Please design the lid of a drive box that pans a launcher head. Datum: the pan axis at the box's floor; x forward, z up.

- The box below ends at z = 66. Its front is a drum of 33.3 mm radius about x = 3.5, with a ridge 28 mm wide on the nose that reaches x = 37.4. Its rear is 59 mm wide and ends at x = −91. The lid fits over it.
- Inside, a gear rim sweeps to 33.4 mm on each side, with its top at z = 73.5. A pinion at x = −54 reaches 78.5.
- A neck of 58 mm diameter turns in the top. An arm on it sweeps over the lid, with its underside at 90.6; at the end of travel its corner comes back to x = −26.9.
- Two 2.8 mm leads pass down at x = 32.
- The lid holds a sensor, 6 mm across and 14 long, at (−41, 9), looking down from 74.5. Its lead leaves at the top.
- Two 3.5 mm screws come up at (−83.5, ±6) from posts that end at z = 80, and enter 12.5 mm.

Stray balls hit it. 6,000 a year.

The lid is a light cover with many details inside, so it is moulded ABS, 2.2 mm thick and painted.

Two heights solve the conflict over the top. Round the neck the lid stays at z = 90, 0.6 mm under the sweeping arm. Behind x = −27, where the arm never comes, a hood rises to 105. It makes room for the sensor and the bend of its lead, which would not fit under the low part.

The sides are 36 mm from the middle, so the inside, at about 33.6 mm, clears the gear rim. The lower edge is at z = 63 and overlaps the box by 3 mm.

The neck's opening is 59.2 mm across, with a 9 mm wide slot ahead of it for the leads. A hanging boss takes the sensor and ends 0.6 mm above the gear. Two bosses at the rear stand on the posts at z = 80, with pilot holes 19.5 mm deep. Shallow grooves mark the hood's flanks.

The part in CadQuery (millimetres):

```python
"""Box cap."""

from math import radians, tan
import cadquery as cq

THIN = 2.2
DRAFT = 1
PIN_DRAFT = 0.6
PILOT = {2.9: 2.3, 3.5: 2.8}
BOSS = {2.9: 6, 3.5: 7}
BOX_R = 33.3
BOX_NOSE = 3.5
CAP_FOOT, CAP_H, CAP_R, CAP_REAR = 63, 90, 36, -94
HOOD_H, HOOD_FRONT = 105, -27
GROOVES = [-81 + 5.8 * n for n in range(9)]
CAP_SCREWS, CAP_SEAT = [(-83.5, -6), (-83.5, 6)], 80
LEAD_X, RIDGE_HALF, RIDGE_PROUD = 32, 14, 0.6  # the wheel leads pass down behind a ridge on the nose
GEAR_Z = (66.5, 73.5)
SENSOR, HOME_AT = (6, 14), (-41, 9)  # the end of the sector's white rim leaves the home sensor at 16 degrees of pan
NECK_R = 29


def slope(angle):
    return tan(radians(angle))


def turned(corners, at=(0, 0)):
    """Revolves an outline of (radius, height) about the vertical through a point."""
    return cq.Workplane("XZ", origin=(*at, 0)).polyline(corners).close().revolve(360, (0, 0, 0), (0, 1, 0))


def peg(d, start, end, at=(0, 0), lean=0):
    """A round boss or hole, d across at its start; it widens toward the end by a draft of lean degrees."""
    return turned([(0, start), (d / 2, start), (d / 2 + abs(end - start) * slope(lean), end), (0, end)], at)


def pilot(screw, mouth, depth, at):
    """The cored hole of a thread-forming screw, with its lead-in."""
    r = PILOT[screw] / 2
    return turned(
        [(0, mouth), (r + 0.4, mouth), (r, mouth + 0.5), (r - depth * slope(PIN_DRAFT), mouth + depth), (0, mouth + depth)],
        at,
    )


def nose_ridge(radius):
    """The plan of the ridge on a nose of that radius."""
    grow = radius - BOX_R
    return cq.Sketch().rect(BOX_NOSE + radius + RIDGE_PROUD, 2 * (RIDGE_HALF + grow)).vertices().fillet(4 + grow)


def cap_body(inset):
    foot, rear, half = CAP_FOOT - (1 if inset else 0), CAP_REAR + inset, CAP_R - inset
    front, hood_top, lid_top = HOOD_FRONT - inset, HOOD_H - inset, CAP_H - inset

    profile = (
        cq.Workplane("XZ")
        .polyline([(rear, foot), (0, foot), (0, hood_top), (rear + 1, hood_top)])
        .close()
        .extrude(40, both=True)
        .faces(">Z")
        .edges("<X")
        .fillet(19 - inset)
    )
    hood = (
        cq.Workplane("XY", origin=((rear + front) / 2, 0, foot))
        .rect(front - rear, 2 * half)
        .extrude(HOOD_H + 1 - foot, taper=DRAFT)
        .intersect(profile)
        .edges()
        .filter(lambda e: abs(e.Center().y) > 30 and e.Center().z > foot + 1 and e.Center().x < HOOD_FRONT - 5)
        .fillet(8 - inset)
    )
    neck = peg(2 * (NECK_R + 1.6 + inset), CAP_H - 6, HOOD_H + 1, lean=DRAFT)

    # round in front, square behind
    lid = (
        cq.Workplane("XY", origin=(0, 0, foot))
        .moveTo(-50, -half)
        .lineTo(BOX_NOSE, -half)
        .threePointArc((BOX_NOSE + half, 0), (BOX_NOSE, half))
        .lineTo(-50, half)
        .close()
        .extrude(lid_top - foot, taper=DRAFT)
        .faces(">Z")
        .edges("not <X")
        .fillet(4 - inset)
    )
    ridge = (
        cq.Workplane("XY", origin=((BOX_NOSE + half + RIDGE_PROUD) / 2, 0, foot))
        .placeSketch(nose_ridge(half))
        .extrude(lid_top - foot, taper=DRAFT)
        .faces(">Z")
        .edges()
        .fillet(4 - inset)
    )
    return hood.cut(neck).union(lid).union(ridge)


keeper = GEAR_Z[1] + 0.6

cavity = cap_body(THIN)
for at in CAP_SCREWS:
    cavity = cavity.cut(peg(BOSS[3.5] - 0.5, CAP_SEAT, HOOD_H, at, PIN_DRAFT))
cavity = cavity.cut(peg(SENSOR[0] + 3.6, keeper, HOOD_H, HOME_AT, PIN_DRAFT))

cap = cap_body(0).cut(cavity)
for at in CAP_SCREWS:
    cap = cap.cut(pilot(3.5, CAP_SEAT, 19.5, at))

# the cored hole that the home sensor is glued into, and the way out for its leads
cap = cap.cut(peg(SENSOR[0] + 0.04, keeper + SENSOR[1] + 0.5, keeper, HOME_AT, PIN_DRAFT))
cap = cap.cut(peg(4.6, HOOD_H - THIN, keeper, HOME_AT, PIN_DRAFT))
cap = cap.cut(
    cq.Workplane("XY", origin=(HOME_AT[0] - 3.5, HOME_AT[1], keeper)).rect(7, 3.2).extrude(20, taper=PIN_DRAFT)
)

# openings for the neck and the wheel leads
opening_z = CAP_H - THIN - 1
opening_h = CAP_H + 1 - opening_z
cap = cap.cut(cq.Workplane("XY", origin=(0, 0, opening_z)).circle(NECK_R + 0.6).extrude(opening_h))
cap = cap.cut(
    cq.Workplane("XY", origin=((LEAD_X + 2) / 2, 0, opening_z))
    .rect(LEAD_X + 2, 9)
    .extrude(opening_h)
    .edges("|Z")
    .fillet(1.5)
)

# grooves in the sides, drawn at their wide upper end
groove_h = HOOD_H - (CAP_FOOT + 5)
widening = 2 * groove_h * slope(DRAFT)
groove_in, groove_out = CAP_R - 0.9, 40
for side in (-1, 1):
    grooves = (
        cq.Workplane("XY", origin=(0, 0, HOOD_H))
        .pushPoints([(x, side * (groove_in + groove_out) / 2) for x in GROOVES])
        .rect(1.4 + widening, groove_out - groove_in + widening)
        .extrude(-groove_h, taper=DRAFT)
    )
    cap = cap.cut(grooves)

result = cap
```
